A quadcopter's flight controller has to be kept from the rotors' vibration, which starts at 52 Hz, and this part carries it on four soft dampers. The dampers stand on a deck at the corners of a 60 x 46 mm rectangle. Each has an M3 tapped hole on top and a stiffness of 0.25 N/mm. The controller weighs 42 g, measures 42 x 52 mm and has four M3 tapped holes underneath, 30.5 mm apart in a square about the same centre; 120 parts are needed a year.

The mounted mass must swing well below 52 Hz, while the part itself stays stiff. A flat plate does both and needs no tooling: 5052 sheet, 1.5 mm thick, laser cut and tumbled.

The outline is 70 x 56 mm with 5 mm corners, which leaves 5 mm from each damper's centre to the edge. All eight holes are 3.4 mm, clear for M3. Controller screws enter from below and damper screws from above.

A 22 mm hole in the middle and two 10 x 32 mm windows beside the controller take out 4 g and leave 11 g. With the controller and about 4 g of screws that makes 57 g on 4 x 0.25 = 1 N/mm, so it swings at √(1000 / 0.057) / 2π = 21 Hz. The rotors' lowest frequency is 2.5 times that, above the factor of 1.4 where isolation begins.

The model, in FreeCAD:

```python
"""Autopilot tray."""

import FreeCAD as App
import Part
from FreeCAD import Vector

TRAY = (70, 56)
TRAY_T = 1.5
TRAY_HOLES = (60, 46)
AUTOPILOT_HOLES = 30.5


def corners(size):
    return [(i * size[0] / 2, j * size[1] / 2) for i in (-1, 1) for j in (-1, 1)]


def rounded_plate(width, depth, radius, x=0):
    box = Part.makeBox(width, depth, TRAY_T, Vector(x - width / 2, -depth / 2, 0))
    upright = [e for e in box.Edges if abs(e.Curve.Direction.z) > 0.9]
    return box.makeFillet(radius, upright)


tray = rounded_plate(*TRAY, 5)

cuts = [Part.makeCylinder(11, TRAY_T)]
for x, y in corners(TRAY_HOLES) + corners((AUTOPILOT_HOLES, AUTOPILOT_HOLES)):
    cuts.append(Part.makeCylinder(1.7, TRAY_T, Vector(x, y, 0)))
for x in (-25, 25):
    cuts.append(rounded_plate(10, 32, 4, x))

result = tray.cut(cuts)
Part.show(result)
```
